A sewer robot steadies itself with a roller pressed against the pipe's crown. This part is the axle on which that roller turns.
- Measured from the outer face of one ear: two ears, 0 to 4 mm and 41 to 45 mm, each with a 6 mm hole.
- The plastic roller between them is 36 mm long, with a 6.1 mm bore.
- The roller carries up to 450 N, square to the axle, and turns slowly.
- Folded, the ears lie in a recess that leaves 3 mm beyond each outer face.
- It sits in sewage and grit. A depot must be able to change the roller with hand tools.
- 40 a year.

I make a plain headed pin, held by a clip. A screwed axle could clamp the ears on to the roller, and 3 mm of side room leaves little for a nut.

The roller spreads its load over 36 mm. Between ear middles 41 mm apart, the bending moment is 225 N × (20.5 − 9) mm = 2,590 N·mm. On a 5.96 mm shank that is 124 MPa, about half the yield of 303 stainless. This steel also turns freely and stands the sewage.

The head is 10 mm across and 1.5 thick. At the other end a 5 mm groove, 0.75 wide, starts 45.1 mm from the head, just outside the far ear, for a standard 0.7 mm clip. The pin ends 2.1 mm beyond the ear, inside the recess. It is turned from bar on the tailstock and parted off, and then the head is faced. The tailstock's centre hole, up to 3.5 mm across, stays in the clip's end; the model leaves it out.

The model, in CadQuery:

```python
"""Roller axle."""

import cadquery as cq

RUNNING = 0.04  # off the shank's diameter, so that it slides through the ears' holes
CLIP_GROOVE = 0.75
CLIP_END = 2
AXLE_D = 6
HOLDER_Y = 22.5
CLIP_SIZES = {6: (5, 11), 8: (6, 12)}  # DIN 6799 for a pin: groove and outside


def clipped_pin(d, head, grip):
    """A headed pin with a groove for its clip; z = 0 is under the head."""
    r, groove, start = (d - RUNNING) / 2, CLIP_SIZES[d][0] / 2, grip + 0.1
    shank = cq.Workplane("XY").circle(r).extrude(start + CLIP_END).faces(">Z").chamfer(0.3)
    clip_groove = cq.Workplane("XY", origin=(0, 0, start)).circle(d).circle(groove).extrude(CLIP_GROOVE)
    return (
        cq.Workplane("XY")
        .circle(head[0] / 2)
        .extrude(-head[1])
        .faces("<Z")
        .chamfer(0.5)
        .union(shank)
        .cut(clip_groove)
    )


result = clipped_pin(AXLE_D, (10, 1.5), 2 * HOLDER_Y)
```
